This is the frame of a belt-driven slide module, 250 mm long; 200 a year. A 360 mm version is made in equal number. Heights are from the base, widths from the middle.

- Ball rail 24 x 8.5 on a straight seat at height 22, with M4 screws at 40 pitch, the first 25 from each end, reaching 6 deep. Its blocks are 40 wide, up to 36.
- The carriage is 37 wide up to 45.5, 31 up to 57.4 and 16.9 above, leaving through the top.
- A belt 25 wide runs at heights 51.9 to 54.6 and returns at 11.4 to 14.1. It must cover the top opening.
- Each end takes a housing: 7.8 mm studs, 20 long, at ±18.5, height 7, each held by an M5 set screw from the side, 13 in; 4 mm dowels at ±20, height 53. M4 stop screws at ±25.5, height 37.5.
- Oiling access through the rear wall at height 42, 69.5 from each end.
- M5 hammer nuts for 6 mm slots, sides and base.
- Load: 650 N sideways at height 79; dry hall.

Nearly every feature runs the full length, and the return channel is closed all round, so the body is extruded in 6063-T6, sawn and anodised. One die serves both lengths.

The section is 60 x 60 mm. Lips 2 mm thick leave a 19 mm opening, so the belt lies 3 mm under each and the neck has about 1 mm a side. The cavity is 42 mm wide for the blocks and narrows to 33 mm at the top. Without that narrowing the dowel holes would break into it.

An extruded face isn't true enough for a ball rail. The seat is extruded 0.5 mm high, then milled to 22 mm with a shoulder on one side and 0.3 mm of play on the other. The floor below is 6.5 mm thick and takes the M4 threads.

The return channel is 27 x 7 mm. Small extruded ports mark the stud, dowel and stop-screw holes. Those for the stop screws are at tapping size, 3.3 mm, and only need their threads. The stud and dowel holes can't just be drilled out: the studs have 0.1 mm of play a side, the dowels locate the housing with 0.03 mm of play, and a drill would follow the port, which is true only to a few tenths. Both are milled to place, for which the ports leave 0.5 mm a side at the studs and 0.4 mm at the dowels, and the dowel holes are then reamed.

The model, in FreeCAD:

```python
"""Short body, along +x from one end: the base on z = 0, the front toward -y."""

import math
import FreeCAD as App
import Part
from FreeCAD import Vector

LEAD_IN = 0.5  # chamfer at the mouths of the stud and dowel holes
PITCH = {3: 0.5, 4: 0.7, 5: 0.8, 6: 1}  # metric coarse threads
SHORT_L = 250
BODY_W, BODY_H, BODY_R = 60, 60, 1.5
OPENING_W, LIP_T = 19, 2  # the belt's edges run under the lips
CAVITY_W, CAVITY_FLOOR = 42, 23.5
THROAT_W, THROAT_Z = 33, (44, 50)  # the cavity narrows between these heights
RETURN_W, RETURN_Z, RETURN_R = 27, (8.5, 15.5), 2  # channel of the belt's return run
VOID_Y, VOID_Z = (15.5, 22), (13.5, 21.5)
INNER_R = 0.8  # inside corners of the extrusion
SLOT_W, SLOT_LIP, SLOT_INNER_W, SLOT_DEPTH, SLOT_CHAMFER = 6.2, 1.6, 11, 6, 0.6  # 6 mm profile slot for M5 hammer nuts
SLOT_Z = (20, 50)
LINE_Z = 30  # fine groove along each side
GROOVE_W = 1.2  # square V
RAIL_Z, RAIL_PLAY, RAIL_SEAT_STOCK = 22, 0.3, 0.5  # the rail's seat is milled, and the rail lies against its front shoulder
OIL_Z, OIL_ACCESS_D = 42, 3  # holes in the rear wall that meet the oiler at each end of the stroke
ANCHOR_Y, ANCHOR_Z = 18.5, 7
ANCHOR_D = 8
ANCHOR_L = 20
ANCHOR_PORT_D = 7
LOCK_X = 13
LOCK_THREAD = 5
DOWEL_D, DOWEL_L, DOWEL_Y, DOWEL_Z, DOWEL_PORT_D = 4, 16, 20, 53, 3.2
DOWEL_SLIP = 0.03
STOP_Z = 37.5
STOP_T = 6
STOP_SCREW, STOP_SCREW_L, STOP_SCREW_Y = 4, 16, 25.5
BUFFER_H = 15
RAIL_W = 24
RAIL_END_GAP = 15
RAIL_PITCH = 40
RAIL_END = 10
RAIL_SCREW = 4
CARRIAGE_L = 109
SIDES = (-1, 1)
RAIL_SEAT_Y = (-RAIL_W / 2, RAIL_W / 2 + RAIL_PLAY)
END_AT = BUFFER_H + CARRIAGE_L / 2  # the carriage's middle from a housing, on the buffers
STOP_TAP = STOP_SCREW_L - STOP_T + 1.5


def tap_drill(thread):
    return round(thread - PITCH[thread], 1)


def bore(at, along, d, depth, mouth=0.0):
    """The cutter of a hole: mouth is its lead-in."""
    at, along = Vector(*at), Vector(*along)
    cutter = Part.makeCylinder(d / 2, depth, at, along)
    if mouth:
        cutter = cutter.fuse(Part.makeCone(d / 2 + mouth, d / 2, mouth, at, along))
    return cutter


def rail_holes(length):
    """Along a body of that length."""
    count = int((length - 2 * (RAIL_END_GAP + RAIL_END)) // RAIL_PITCH) + 1
    return [length / 2 + (k - (count - 1) / 2) * RAIL_PITCH for k in range(count)]


def outline(corners):
    """Face on x = 0 with corners (y, z, radius)."""
    points = [Vector(0, y, z) for y, z, r in corners]
    edges = []
    starts, ends, arcs = [], [], []
    for k, p in enumerate(points):
        r = corners[k][2]
        if not r:
            starts.append(p)
            ends.append(p)
            arcs.append(None)
            continue
        back = (points[k - 1] - p).normalize()
        ahead = (points[(k + 1) % len(points)] - p).normalize()
        inward = (back + ahead).normalize()
        half_angle = back.getAngle(ahead) / 2
        reach = r / math.tan(half_angle)
        start, end = p + back * reach, p + ahead * reach
        middle = p + inward * (r / math.sin(half_angle) - r)
        starts.append(start)
        ends.append(end)
        arcs.append(Part.Arc(start, middle, end).toShape())
    for k in range(len(points)):
        if arcs[k]:
            edges.append(arcs[k])
        edges.append(Part.LineSegment(ends[k], starts[(k + 1) % len(points)]).toShape())
    return Part.Face(Part.Wire(edges))


def rounded_rectangle(y, z, r):
    """Between the two values of y and of z."""
    return outline([(y[0], z[0], r), (y[1], z[0], r), (y[1], z[1], r), (y[0], z[1], r)])


def body_section():
    """The extrusion, seen along the travel: y across, z up."""
    half = [(1, SLOT_W / 2 + SLOT_CHAMFER + 1, 0), (-SLOT_CHAMFER, SLOT_W / 2, 0), (-SLOT_LIP, SLOT_W / 2, 0),
            (-SLOT_LIP, SLOT_INNER_W / 2, INNER_R), (-SLOT_DEPTH, SLOT_INNER_W / 2, INNER_R)]
    t_slot = outline(half + [(u, -v, r) for u, v, r in half[::-1]])

    seat = RAIL_W / 2 - RAIL_SEAT_STOCK
    half = [(seat, RAIL_Z + RAIL_SEAT_STOCK, 0), (seat, CAVITY_FLOOR, 0), (CAVITY_W / 2, CAVITY_FLOOR, INNER_R),
            (CAVITY_W / 2, THROAT_Z[0], INNER_R), (THROAT_W / 2, THROAT_Z[1], INNER_R),
            (THROAT_W / 2, BODY_H - LIP_T, INNER_R), (OPENING_W / 2, BODY_H - LIP_T, INNER_R), (OPENING_W / 2, BODY_H + 1, 0)]
    cavity = outline(half + [(-u, v, r) for u, v, r in half[::-1]])

    axis = Vector(1, 0, 0)
    openings = [
        cavity,
        rounded_rectangle((-RETURN_W / 2, RETURN_W / 2), RETURN_Z, RETURN_R),
        t_slot.rotated(Vector(0, 0, 0), axis, -90),  # slot in the base
    ]
    for side in SIDES:
        for z in SLOT_Z:
            openings.append(t_slot.rotated(Vector(0, 0, 0), axis, 90 - side * 90).translated(Vector(0, side * BODY_W / 2, z)))
        openings.append(outline([
            (side * (BODY_W / 2 - GROOVE_W / 2), LINE_Z, 0),
            (side * (BODY_W / 2 + 1), LINE_Z - GROOVE_W / 2 - 1, 0),
            (side * (BODY_W / 2 + 1), LINE_Z + GROOVE_W / 2 + 1, 0),
        ]))
        openings.append(rounded_rectangle(sorted(side * y for y in VOID_Y), VOID_Z, INNER_R))
        for y, z, d in ((STOP_SCREW_Y, STOP_Z, tap_drill(STOP_SCREW)), (ANCHOR_Y, ANCHOR_Z, ANCHOR_PORT_D), (DOWEL_Y, DOWEL_Z, DOWEL_PORT_D)):
            openings.append(Part.Face(Part.Wire(Part.makeCircle(d / 2, Vector(0, side * y, z), axis))))
    return rounded_rectangle((-BODY_W / 2, BODY_W / 2), (0, BODY_H), BODY_R).cut(openings).Faces[0]


length = SHORT_L

part = body_section().extrude(Vector(length, 0, 0))
part = part.cut(Part.makeBox(length, RAIL_SEAT_Y[1] - RAIL_SEAT_Y[0], CAVITY_FLOOR - RAIL_Z, Vector(0, RAIL_SEAT_Y[0], RAIL_Z)))  # the rail's seat
for x in rail_holes(length):
    part = part.cut(bore((x, 0, RAIL_Z), (0, 0, -1), RAIL_SCREW, RAIL_Z - RETURN_Z[1]))
for end, way in ((0, 1), (length, -1)):
    for side in SIDES:
        part = part.cut(bore((end, side * ANCHOR_Y, ANCHOR_Z), (way, 0, 0), ANCHOR_D, ANCHOR_L + 2, mouth=LEAD_IN))
        part = part.cut(bore((end, side * DOWEL_Y, DOWEL_Z), (way, 0, 0), DOWEL_D + DOWEL_SLIP, DOWEL_L / 2 + 2, mouth=LEAD_IN))
        part = part.cut(bore((end + way * LOCK_X, side * BODY_W / 2, ANCHOR_Z), (0, -side, 0), LOCK_THREAD, BODY_W / 2 - ANCHOR_Y))
        part = part.cut(bore((end, side * STOP_SCREW_Y, STOP_Z), (way, 0, 0), STOP_SCREW, STOP_TAP))
    part = part.cut(bore((end + way * END_AT, BODY_W / 2, OIL_Z), (0, -1, 0), OIL_ACCESS_D, BODY_W / 2))

result = part.removeSplitter()
Part.show(result)
```
